Two of these bars, side by side, carry a bin's pedal and push up the rod that opens its lid. 120,000 are needed a year, for a damp kitchen. Distances are from the pivot axis, with the bar level.

- Pivot: a 6 mm shaft. The bar swings 8.6° nose up and 3.5° nose down.
- Rod: a 5 mm wire end turns in the bar 110 mm behind the pivot. A wall stands 119.5 mm behind.
- The bar passes a slot 5 mm wide, 120 mm ahead, that reaches from 15.5 mm below the axis to 26.5 mm above.
- The pedal's roof rests on the nose. Its underside is 10.9 mm above the axis at 129.5 mm ahead and falls 13.5° forward.
- A cross plate, 16 mm wide and 2 mm thick, lies flush in the underside, centred 145 mm ahead.
- One bar may have to take 300 N, 153.5 mm ahead, with the rod blocked.

Bending at the pivot decides the shape: 300 N x 153.5 mm = 46,000 N mm. In the slot the swing leaves room for a bar about 16 mm high, so I make it 15 mm there. A 2.5 mm strip of that height right through would see about 530 MPa at the shaft hole. I deepen it to 22 mm at the pivot, which gives 234 MPa, safe in S355.

The outline and both holes are stamped at one stroke, so the pivot and rod centres stay true to each other. The bars are then tumbled and zinc plated against damp.

The holes are 6.2 mm for the shaft and 5.3 mm for the rod. Behind the rod hole 3.9 mm of metal remains, about one and a half thicknesses, enough for clean punching.

The nose slopes 13.5° so that the pedal's roof lies on it. A notch 16.2 mm wide and 2 mm deep takes the cross plate.

The model, in OpenSCAD:

```openscad
// Lever bar.

$fn = 96;

WALL = 2.5;
PLAY = 0.2;  // in loose fits
BAR_T = 2.5;
TREAD_Y = -129.5;
TREAD_Z = 13.5;
TREAD_SLOPE = 13.5;
CHEEK_Y = -15.5;
BAR_H = 15;
BAR_REAR = 110;
BAR_NOSE = 157;
BAR_END = 6.5;
BAR_END_R = 6;
BAR_NOSE_R = 1.5;
BAR_BELLY = 22;  // the bars are deepest at the shaft
BAR_TAPER = 95;
SHAFT_HOLE = 6.2;
PLATE_D = 16;
PLATE_T = 2;
ROD_HOLE = 5.3;
FALL = tan(TREAD_SLOPE);
ROOF_Z = TREAD_Z - WALL / cos(TREAD_SLOPE);
SEAT_Z = PLATE_T - BAR_H / 2;
KEY_FRONT = TREAD_Y + CHEEK_Y - (PLATE_D + PLAY) / 2;
KEY_BACK = TREAD_Y + CHEEK_Y + (PLATE_D + PLAY) / 2;
eps = 0.1;

// x, y and fillet radius of each corner, counterclockwise
BAR_OUTLINE = [
    [BAR_REAR + BAR_END, -BAR_END, BAR_END_R],
    [BAR_REAR + BAR_END, BAR_END, BAR_END_R],
    [0, BAR_BELLY / 2, 0],
    [-BAR_TAPER, BAR_H / 2, 0],
    [TREAD_Y - (ROOF_Z - BAR_H / 2) / FALL, BAR_H / 2, 0],
    [-BAR_NOSE, ROOF_Z - (BAR_NOSE + TREAD_Y) * FALL, BAR_NOSE_R],
    [-BAR_NOSE, -BAR_H / 2, BAR_NOSE_R],
    [KEY_FRONT, -BAR_H / 2, 0],
    [KEY_FRONT, SEAT_Z, 0],
    [KEY_BACK, SEAT_Z, 0],
    [KEY_BACK, -BAR_H / 2, 0],
    [-BAR_TAPER, -BAR_H / 2, 0],
    [0, -BAR_BELLY / 2, 0]
];

function xy(p) = [p.x, p.y];
function unit(v) = v / norm(v);

// Arc that rounds the convex corner p between its neighbours a and b
function fillet(a, p, b, r) =
    let (
        u = unit(a - p),
        v = unit(b - p),
        half = acos(u * v) / 2,
        centre = p + unit(u + v) * r / sin(half),
        start = atan2(u.x, -u.y),
        sweep = 180 - 2 * half,
        steps = $fn / 4
    )
    [for (i = [0:steps])
        let (angle = start + sweep * i / steps)
        centre + r * [cos(angle), sin(angle)]];

function rounded(outline) =
    let (n = len(outline))
    [for (i = [0:n - 1])
        let (p = outline[i])
        each p[2] > 0
            ? fillet(xy(outline[(i + n - 1) % n]), xy(p), xy(outline[(i + 1) % n]), p[2])
            : [xy(p)]];

module bar() {
    difference() {
        linear_extrude(BAR_T, center = true)
            polygon(rounded(BAR_OUTLINE));
        cylinder(d = SHAFT_HOLE, h = BAR_T + 2 * eps, center = true);
        translate([BAR_REAR, 0, 0])
            cylinder(d = ROD_HOLE, h = BAR_T + 2 * eps, center = true);
    }
}

bar();
```
